Design the round roof of a cleaning head's suction chamber, 40 a year. From its centre, in mm (x left, y rearward): a 600 outside wall is welded below, a 460 x 160 x 6 carrier plate above, with a 160 wide tongue back to y = 152. Through it pass a 14 water nose at the centre, with four M6 screws on radius 18 at 45°; a 10 motor shaft at (-55.8, 9.8), sliding 2 toward the centre and 1 away, its 32 pulley fitted from above; a 59.5 bore elbow at (0, -208); an M20 switch at (-21, 125); M6 screws at (±14, 63), and four on radius 36 round (90, 0) at 45°; M5 screws at (14.5, -54.1), (32.1, 45.9), (-75.9, -18.8), (-64.9, 43.7). Round (166, 0) a 70 relief disc seals from below, with 6 mm post spigots on radius 43 at 60°, 180°, 300°. Suction presses down with 1,400 N.

1,400 N over the 600 mm disc is 5 kPa. A plain 3 mm plate resting on its rim would see 1.24 × 0.005 × 300² / 3² = 62 MPa, and the carrier plate stiffens the middle. So 3 mm 304 is enough, and it welds to wall and carrier.

All 22 openings are cut by laser in one setting, which keeps them in line with the carrier's. Screws get clearance holes of 6.6 and 5.5 mm, since none threads into this thin sheet. The motor's hole is 37 mm, so that its 32 mm pulley passes down through it. The elbow's hole matches its bore and leaves no ledge for debris.

The relief opening is 62 mm, which leaves the 70 mm disc a 4 mm seat. Its lower edge stays square for sealing, and its upper edge is broken by 0.3 mm. The outer top edge is rounded by 1 mm for hands.

The model, in build123d:

```python
"""Deck."""

import math
from build123d import *

SIDES = (1, -1)  # left, right
SHEET = 3
CLEAR = {3: 3.4, 4: 4.5, 5: 5.5, 6: 6.6, 8: 9, 10: 11}
EDGE_BREAK = 0.3  # on the relief opening's upper edge
HEAD_D = 600
DECK_ROUND = 1
CUT_OUT_X = 166
RELIEF_BORE = 62
RELIEF_POSTS = (43, 3, 60)
RELIEF_SPIGOT = 6
SWITCH_AT = (-21, 125)
SWITCH_THREAD = 20
COLUMN_X = 90
COLUMN_SCREW_R = 36
SEAL_D = 14
BELT_CENTRES = 56.7
MOTOR_ANGLE = 170
JET_MOTOR = (BELT_CENTRES * math.cos(math.radians(MOTOR_ANGLE)), BELT_CENTRES * math.sin(math.radians(MOTOR_ANGLE)))
MOTOR_HOLE = 37
SPINDLE_SCREW_R = 18
EARS = ((0, 56, 115), (BELT_CENTRES, 35, 65))
ELBOW_Y = -208
ELBOW_D = 63.5
FOOT_Y = 63
FOOT_SCREW_X = 14
CUT = Mode.SUBTRACT


def polar(r, angle):
    return r * math.cos(math.radians(angle)), r * math.sin(math.radians(angle))


def ring_of(r, count, start=0):
    return [polar(r, start + 360 * k / count) for k in range(count)]


def holes(d, points):
    """Round holes in the sketch at hand."""
    with Locations(*points):
        Circle(d / 2, mode=CUT)


SPINDLE_SCREWS = ring_of(SPINDLE_SCREW_R, 4, 45)
FOOT_SCREWS = [(s * FOOT_SCREW_X, FOOT_Y) for s in SIDES]
COLUMN_SCREWS = [(COLUMN_X + x, y) for x, y in ring_of(COLUMN_SCREW_R, 4, 45)]
RELIEF_SPOTS = [(CUT_OUT_X + x, y) for x, y in ring_of(*RELIEF_POSTS)]
GUARD_EARS = [Vector(x, 0) + polar(r, angle) for x, r, angle in EARS]  # the M5 screws on one side of the line from the centre to the motor; x runs along that line
GUARD_SCREWS = [tuple(Vector(ear.X, s * ear.Y).rotate(Axis.Z, MOTOR_ANGLE))[:2] for s in SIDES for ear in GUARD_EARS]

with BuildPart() as deck:
    with BuildSketch():
        Circle(HEAD_D / 2)
        holes(ELBOW_D - 4, [(0, ELBOW_Y)])
        holes(SEAL_D + 1, [(0, 0)])
        holes(MOTOR_HOLE, [JET_MOTOR])
        holes(RELIEF_BORE, [(CUT_OUT_X, 0)])
        holes(RELIEF_SPIGOT + 0.2, RELIEF_SPOTS)
        holes(SWITCH_THREAD + 2, [SWITCH_AT])
        holes(CLEAR[6], SPINDLE_SCREWS + FOOT_SCREWS + COLUMN_SCREWS)
        holes(CLEAR[5], GUARD_SCREWS)
    extrude(amount=SHEET)
    fillet(deck.faces().sort_by(Axis.Z)[-1].outer_wire().edges(), DECK_ROUND)
    chamfer(deck.faces().sort_by(Axis.Z)[-1].inner_wires().sort_by_distance((CUT_OUT_X, 0, SHEET))[0].edges(), EDGE_BREAK)  # the lower edge is the valve's seat, and stays square

result = deck.part
```
